The upper body of a pneumatic gripper (1,500 a year, 6.5 bar, dusty, sizes in mm from the gripper's base and middle) guides two jaws that slide 4 along X, out to X 47.5, each under 67 Nm of tilt; they are 14.6 wide and 21 over three 15° ribs a side, at Z 49.8, 53.6 and 57.4. On the Z axis runs a 9.94 rod whose 25.4 x 11.4 head comes down to Z 46.5, a 23.5 spring pushes up at Z 44.5, and a 15 hub must stop at Z 32. The lower housing seats at Z 18 with a 42.4 long tongue, 48.4 across its bulged ends, up to Z 24.4, M4 screws at X ±14.5, Y ±17.3 and 8 mm sleeves at X ±26, Y 16; a 24.5 x 27.2 cover closes the top, M5 air ports sit at X ±20, Z 30, and M8 switches look up at X ±37 at 6 wide steel targets, which the jaws carry down to Z 46.5.

Guide, rod bearing and spring chamber have to stay in line, so I cut them all in one block. It is 7075-T6, milled from bar and hard-anodised, because steel ribs and a steel rod slide on it directly.

The guide is 96 mm long, so an open jaw at X = 47.5 is still fully held. It runs through both ends so that a broach can cut its grooves. They are 21.2 mm across, which keeps the rib tips clear and the load on the flanks. Below Z = 38 the body is only 63 mm long, and the switches stand under the overhangs.

A 14.4 mm boss hangs from the chamber roof to Z = 32. It stops the hub and lengthens the rod's bore to 14.2 mm. The spring's seat round it is 24.6 mm wide. A shallow well lets the rod's head dip to Z = 46.5, which leaves 1.7 mm of roof over the spring.

The model, in CadQuery:

```python
"""Housing. Hard-anodised body with the jaw guide on top and the spring chamber below."""

import math
import cadquery as cq

BODY_L, BODY_W, GUIDE_L = 63, 42, 96
SPLIT_Z, STEP_Z, SHOULDER_Z, TOP_Z = 18, 24.5, 38, 66
CORNER_L, CORNER_W, TOP_CHAMFER = 8.5, 3.8, 3.5
RELIEF, RELIEF_Z = 0.2, 46  # keeps a side mounting plate off the guide
FACET_H, FACET_ANGLE = 0.7, 30  # a narrow facet softens the foot of each long chamfer
LEAD_IN, EDGE = 0.3, 0.2
ANODISE = 0.025  # hard coat on both housings and the piston, which are drawn without it
GROWTH = ANODISE / 2  # so much of the coat stands on each face
TAP_DRILL = {2: 1.6, 2.5: 2.05, 3: 2.5, 4: 3.3, 5: 4.2, 6: 5}
DRILL_POINT = 140
TONGUE_L, TONGUE_PLAY = 42.4, 0.15
BULGE_X, BULGE_Y = 24.2, 15.2  # the tongue's ends swell round the bore
BASE_SCREW_X = 14.5
BASE_SCREW_Y = 17.3
BASE_THREAD = 9.8
BASE_DRILLED = 11.5
GLAND_OUT, GLAND_W, GLAND_DEPTH, GLAND_EYE_D = 1.4, 1.6, 0.95, 4.6  # its outer wall lies so far outside the bore
EYE_BLEND = 0.6
MOUNT_X = 26
MOUNT_Y = 16
TOP_BORE_D, TOP_BORE_Z = 7.4, 45  # for ISO 4762 M4 heads
TOP_THREAD = 16.5  # the housing's M5 run up into the cross holes
SEAT_D, SEAT_DEPTH = 8, 2.5  # H7, for centring sleeves of 8 h6
BARE_SEAT_D = SEAT_D + 2 * GROWTH  # as bored in the housings; the coat brings it to size
CROSS_Z, CROSS_D, CROSS_BORE_D, CROSS_BORE_DEPTH = 38, 5.2, 9, 9  # for ISO 4762 M5
END_HOLE_Y, END_HOLE_Z, END_THREAD, END_DRILLED = 12, 46.7, 5, 6.5  # M2.5 for a dust cover
CHANNEL_W, FLOOR_Z = 15, 47.5
RIB_Z, RIB_PITCH, RIB_COUNT, RIB_FLANK = 49.8, 3.8, 3, 15
GROOVE_MOUTH, GROOVE_W = 2.5, 21.2
CAM_SLOT_W, CAM_SLOT_Z = 7, 46.2
PISTON_STROKE = 9
ROD_BORE = 10
WELL_L, WELL_W, WELL_R, WELL_Z = 31, 12, 3.2, CAM_SLOT_Z  # the wedge dips into it
BORE_L = 44.5
BORE_W = 29
BORE_Z1 = 40.5
CHAMBER_INSET = 1  # the spring chamber is narrower than the bore, and leaves the gasket's groove its inner wall
HUB_Z = 23
BOSS_D, BOSS_Z = 14.4, HUB_Z + PISTON_STROKE  # the hub stops on the boss under the roof
ROD_RING_D, ROD_RING_CORD, ROD_RING_Z, ROD_GROOVE_W = 9.5, 1.5, 38.8, 2
ROD_GROOVE_D = ROD_RING_D + 2 * ROD_RING_CORD
SPRING_SEAT_D, SPRING_SEAT_Z = 24.6, 44.5
PORT_X, PORT_Z, PORT_THREAD, PORT_DRILLED = 20, 30, 6.6, 9.5
PURGE_Z, PURGE_DRILLED, PURGE_WAY = 54, 8, 12
DIRECT_X = 27
WAY_D, WAY_X, WAY_Y = 2, 19.5, 12.3  # from both ports at +X down into the lower housing
GALLERY_D, GALLERY_H = 16, 2  # an undercut in the bore joins each chamber's three ports
GALLERY_CENTRES = [(16, -5.8), (18.5, 0), (16, 5.8)]
SLOT_X, SLOT_W, SLOT_DEPTH, SLOT_Z = 3, 3.2, 3.6, 49.8
SLOT_D, SLOT_IN, SLOT_DRILL_Z = 4.2, 2.25, 48
SLOT_Y = SLOT_IN - BODY_W / 2
COVER_L = 24.5
COVER_W = 27.2
COVER_R = 3.6
COVER_Z = 64.8
COVER_PLAY = 0.25
COVER_SCREW_X = 8.5
COVER_SCREW_Y = 10
COVER_THREAD, COVER_DRILLED = 4.7, 5.4
LABEL_X = 20.5
LABEL_Z = 54
LABEL_L = 24
LABEL_W = 9.4
LABEL_DEPTH = 0.4
LABEL_PLAY = 0.2
SENSOR_X = 37
SENSOR_HOLE = 8.2
WINDOW_D, WINDOW_Z = 6.2, 45.7  # the switch's rim stops on this shoulder, 0.8 under the target
BRACKET_Z = 29.8
BRACKET_SCREW_Y = 6.4
BRACKET_PITCH = 7.4
BRACKET_THREAD = 6.4
BRACKET_DRILLED = 7.3
CLAMP_THREAD = 5
CLAMP_DRILLED = 5.8
CORNERS = [(1, 1), (-1, 1), (-1, -1), (1, -1)]
MOUNTS = [(sx * MOUNT_X, sy * MOUNT_Y) for sx, sy in CORNERS]
SLEEVES = MOUNTS[:2]  # both on one long side, so the spring housing goes on one way only
BASE_SCREWS = [(sx * BASE_SCREW_X, sy * BASE_SCREW_Y) for sx, sy in CORNERS]
COVER_SCREWS = [(sx * COVER_SCREW_X, sy * COVER_SCREW_Y) for sx, sy in CORNERS]
BRACKET_SCREWS = [(BRACKET_SCREW_Y, side * BRACKET_PITCH / 2) for side in (-1, 1)]
WAYS = [(WAY_X, -WAY_Y), (WAY_X, WAY_Y)]
SLOTS = [(-SLOT_X, SLOT_Y), (SLOT_X, SLOT_Y)]
RIB_LEVELS = [RIB_Z + k * RIB_PITCH for k in range(RIB_COUNT)]
UP = (0, 0, 1)
DOWN = (0, 0, -1)
PORT_FACE = (0, -1, 0)
PLUG_FACE = (0, 1, 0)


def facing(point, normal):
    """A place on a face, with its z along the face's outward normal."""
    nx, ny, nz = normal
    return cq.Location(cq.Plane(cq.Vector(*point), cq.Vector(ny, nz, nx), cq.Vector(nx, ny, nz)))


def hole(*steps, mouth=LEAD_IN, point=False):
    """The room of a hole that runs down from z = 0: a (diameter, depth) for each step."""
    radius = steps[0][0] / 2
    outline, z = [(0, 0), (radius + mouth, 0)], -mouth
    for d, depth in steps:
        outline += [(d / 2, z), (d / 2, -depth)]
        z = -depth
    outline.append((0, z - point * steps[-1][0] / 2 / math.tan(math.radians(DRILL_POINT / 2))))
    return cq.Workplane("XZ").polyline(list(dict.fromkeys(outline))).close().revolve(360, (0, 0, 0), (0, 1, 0))


def tapped(size, thread, drilled, mouth=EDGE):
    """A blind tapped hole."""
    return hole((size, thread), (TAP_DRILL[size], drilled), mouth=mouth, point=True)


def placed(room, normal, *points):
    """The room of a hole at each point of a face with this outward normal."""
    return cq.Workplane().newObject([room.val().moved(facing(point, normal)) for point in points])


def oval(z, height, inset=0.0):
    """A length of the cylinder's section from z up, smaller all round by inset."""
    return cq.Workplane(origin=(0, 0, z)).slot2D(BORE_L - 2 * inset, BORE_W - 2 * inset).extrude(height)


def rounded(z, height, length, width, radius):
    """A block from z up with rounded corners."""
    return cq.Workplane(origin=(0, 0, z)).rect(length, width).extrude(height).edges("|Z").fillet(radius)


def along_guide(outline):
    """A section (y, z) run over the whole length of the guide."""
    return cq.Workplane("YZ").polyline(outline).close().extrude(GUIDE_L / 2, both=True)


def rib_half_height(y):
    """Half the height of a guide groove at y."""
    return GROOVE_MOUTH / 2 - (y - CHANNEL_W / 2) * math.tan(math.radians(RIB_FLANK))


def channel_outline():
    """The corners (y, z) of the guide channel with the cam slot in its floor, from one top edge round to the other."""
    side = [(CAM_SLOT_W / 2, CAM_SLOT_Z), (CAM_SLOT_W / 2, FLOOR_Z), (CHANNEL_W / 2, FLOOR_Z)]
    for z in RIB_LEVELS:
        side += [(w / 2, z + way * rib_half_height(w / 2)) for w, way in ((CHANNEL_W, -1), (GROOVE_W, -1), (GROOVE_W, 1), (CHANNEL_W, 1))]
    side.append((CHANNEL_W / 2, TOP_Z))
    return [(-y, z) for y, z in reversed(side)] + side


def head_outline():
    """The plan of the housing's head, with its four cut corners."""
    x, y = GUIDE_L / 2, BODY_W / 2
    end = [(x - CORNER_L, -y), (x, CORNER_W - y), (x, y - CORNER_W), (x - CORNER_L, y)]
    return end + [(-u, -v) for u, v in end]


y, foot, lean = BODY_W / 2, TOP_Z - TOP_CHAMFER, math.tan(math.radians(FACET_ANGLE))
facet_in = FACET_H * lean / (1 - lean)

# T-shaped body
housing = (
    cq.Workplane(origin=(0, 0, SPLIT_Z))
    .rect(BODY_L, BODY_W)
    .extrude(SHOULDER_Z - SPLIT_Z)
    .faces("<Z")
    .edges()
    .chamfer(EDGE)
    .union(cq.Workplane(origin=(0, 0, SHOULDER_Z)).polyline(head_outline()).close().extrude(TOP_Z - SHOULDER_Z))
)
long_chamfer = [(y, foot - FACET_H), (y, TOP_Z), (y - TOP_CHAMFER, TOP_Z), (y - facet_in, foot + facet_in)]
for side in (1, -1):
    housing = housing.cut(along_guide([(side * v, w) for v, w in long_chamfer]))
housing = housing.cut(along_guide([(y - RELIEF, RELIEF_Z), (y, RELIEF_Z), (y, TOP_Z), (y - RELIEF, TOP_Z)]))

# Guide channel and cam slot, with a lead-in at both mouths; the wedge's well and the cover's seat
housing = (
    housing.cut(along_guide(channel_outline()))
    .edges()
    .filter(
        lambda e: abs(e.Center().x) > GUIDE_L / 2 - EDGE
        and abs(e.Center().y) < GROOVE_W / 2 + EDGE
        and e.Center().z > SHOULDER_Z + EDGE
    )
    .chamfer(LEAD_IN)
)
lead_w = CHANNEL_W / 2 + LEAD_IN
housing = (
    housing.cut(
        along_guide(
            [
                (-lead_w, TOP_Z),
                (lead_w, TOP_Z),
                (lead_w - 2 * LEAD_IN, TOP_Z - 2 * LEAD_IN),
                (2 * LEAD_IN - lead_w, TOP_Z - 2 * LEAD_IN),
            ]
        )
    )
    .cut(rounded(WELL_Z, FLOOR_Z - WELL_Z, WELL_L, WELL_W, WELL_R))
    .cut(rounded(COVER_Z, TOP_Z - COVER_Z, COVER_L + 2 * COVER_PLAY, COVER_W + 2 * COVER_PLAY, COVER_R + COVER_PLAY))
    .cut(placed(tapped(2.5, COVER_THREAD, COVER_DRILLED), UP, *[(u, v, COVER_Z) for u, v in COVER_SCREWS]))
)

# Recess for the tongue, the gasket's groove, and the spring chamber with the spring's seat and the rod's boss
x = TONGUE_L / 2 + TONGUE_PLAY
recess = (
    cq.Workplane(origin=(0, 0, SPLIT_Z))
    .moveTo(-x, BULGE_Y)
    .lineTo(-x, y)
    .lineTo(x, y)
    .lineTo(x, BULGE_Y)
    .threePointArc((BULGE_X + TONGUE_PLAY, 0), (x, -BULGE_Y))
    .lineTo(x, -y)
    .lineTo(-x, -y)
    .lineTo(-x, -BULGE_Y)
    .threePointArc((-BULGE_X - TONGUE_PLAY, 0), (-x, BULGE_Y))
    .close()
    .extrude(STEP_Z - SPLIT_Z)
)
# a band round the bore, and a disc on each passage, blended into the band's outer edge
gland = (
    oval(STEP_Z, GLAND_DEPTH, -GLAND_OUT)
    .union(cq.Workplane(origin=(0, 0, STEP_Z)).pushPoints(WAYS).circle(GLAND_EYE_D / 2).extrude(GLAND_DEPTH))
    .edges("|Z")
    .filter(lambda e: WAY_X - GLAND_EYE_D < e.Center().x < WAY_X + 1)
    .fillet(EYE_BLEND)
    .cut(oval(STEP_Z, GLAND_DEPTH, GLAND_W - GLAND_OUT))
)
housing = (
    housing.cut(recess)
    .cut(gland)
    .cut(oval(STEP_Z, BORE_Z1 - STEP_Z, CHAMBER_INSET))
    .cut(placed(hole((SPRING_SEAT_D, SPRING_SEAT_Z - BORE_Z1)), DOWN, (0, 0, BORE_Z1)))
    .union(cq.Workplane(origin=(0, 0, BOSS_Z)).circle(BOSS_D / 2).extrude(SPRING_SEAT_Z - BOSS_Z))
    .cut(placed(hole((ROD_BORE, WELL_Z - BOSS_Z)), UP, (0, 0, WELL_Z)))
    .cut(cq.Workplane(origin=(0, 0, ROD_RING_Z)).circle(ROD_GROOVE_D / 2).extrude(ROD_GROOVE_W / 2, both=True))
    .cut(placed(tapped(4, BASE_THREAD, BASE_DRILLED, mouth=EDGE / 2), DOWN, *[(u, v, STEP_Z) for u, v in BASE_SCREWS]))
)

# Mounting holes
top_hole = hole((TOP_BORE_D, TOP_Z - TOP_BORE_Z), (TAP_DRILL[5], TOP_Z - SPLIT_Z))
cross_hole = hole((CROSS_BORE_D, CROSS_BORE_DEPTH), (CROSS_D, BODY_W), mouth=EDGE)
housing = (
    housing.cut(placed(top_hole, UP, *[(u, v, TOP_Z) for u, v in MOUNTS]))
    .cut(placed(hole((5, TOP_THREAD), mouth=EDGE), DOWN, *[(u, v, SPLIT_Z) for u, v in MOUNTS]))
    .cut(placed(hole((BARE_SEAT_D, SEAT_DEPTH), mouth=EDGE), DOWN, *[(u, v, SPLIT_Z) for u, v in SLEEVES]))
)
for side in (1, -1):
    housing = housing.cut(placed(cross_hole, PORT_FACE, (side * MOUNT_X, -y, CROSS_Z)))
    housing = housing.cut(placed(hole((BARE_SEAT_D, SEAT_DEPTH)), PLUG_FACE, (side * MOUNT_X, y, CROSS_Z)))

# Air ports on both broad faces, and their passages
for way, v, purge_v in ((PORT_FACE, -y, -y), (PLUG_FACE, y, y - RELIEF)):
    housing = (
        housing.cut(placed(tapped(5, PORT_THREAD, PORT_DRILLED), way, *[(side * PORT_X, v, PORT_Z) for side in (1, -1)]))
        .cut(placed(tapped(5, PORT_THREAD, PURGE_DRILLED), way, (0, purge_v, PURGE_Z)))
        .cut(placed(hole((WAY_D, PURGE_WAY), mouth=0, point=True), way, (0, purge_v, PURGE_Z)))
    )
direct_way = hole((WAY_D, PORT_Z + GALLERY_H / 2 - SPLIT_Z), mouth=0, point=True)
housing = (
    housing.cut(placed(hole((WAY_D, PORT_Z - STEP_Z), mouth=0, point=True), DOWN, *[(u, v, STEP_Z) for u, v in WAYS]))
    .cut(placed(direct_way, DOWN, (-DIRECT_X, 0, SPLIT_Z)))
)
for u, v in GALLERY_CENTRES:
    housing = housing.cut(cq.Workplane(origin=(-u, v, PORT_Z)).circle(GALLERY_D / 2).extrude(GALLERY_H / 2, both=True))

# Sensor slots and the label's recess
port_plane = cq.Workplane("XZ", origin=(0, -y, 0))
label_l, label_w = LABEL_L + 2 * LABEL_PLAY, LABEL_W + 2 * LABEL_PLAY
housing = (
    housing.cut(placed(hole((SLOT_D, SLOT_DRILL_Z - STEP_Z), mouth=0, point=True), DOWN, *[(u, v, STEP_Z) for u, v in SLOTS]))
    .cut(
        port_plane.pushPoints([(u, (SPLIT_Z + SLOT_Z) / 2) for u, _ in SLOTS])
        .slot2D(SLOT_Z - SPLIT_Z + SLOT_W, SLOT_W, 90)
        .extrude(-SLOT_DEPTH)
    )
    .cut(port_plane.pushPoints([(LABEL_X, LABEL_Z)]).slot2D(label_l, label_w).extrude(-LABEL_DEPTH))
    .edges(
        cq.selectors.BoxSelector(
            (LABEL_X - label_l / 2 - EDGE, -y - EDGE / 2, LABEL_Z - label_w / 2 - EDGE),
            (LABEL_X + label_l / 2 + EDGE, -y + EDGE / 2, LABEL_Z + label_w / 2 + EDGE),
        )
    )
    .chamfer(EDGE)
)

# Both ends: the switch's hole with its stop and window, and threads for the bracket and a dust cover
sensor_hole = hole((SENSOR_HOLE, WINDOW_Z - SHOULDER_Z), (WINDOW_D, FLOOR_Z - SHOULDER_Z))
for side in (1, -1):
    end, body_x, guide_x = (side, 0, 0), side * BODY_L / 2, side * GUIDE_L / 2
    housing = (
        housing.cut(placed(sensor_hole, DOWN, (side * SENSOR_X, 0, SHOULDER_Z)))
        .cut(placed(tapped(3, BRACKET_THREAD, BRACKET_DRILLED), end, *[(body_x, v, BRACKET_Z + w) for v, w in BRACKET_SCREWS]))
        .cut(placed(tapped(3, CLAMP_THREAD, CLAMP_DRILLED), end, (body_x, -BRACKET_SCREW_Y, BRACKET_Z)))
        .cut(placed(tapped(2.5, END_THREAD, END_DRILLED), end, *[(guide_x, v, END_HOLE_Z) for v in (END_HOLE_Y, -END_HOLE_Y)]))
    )

result = housing
```
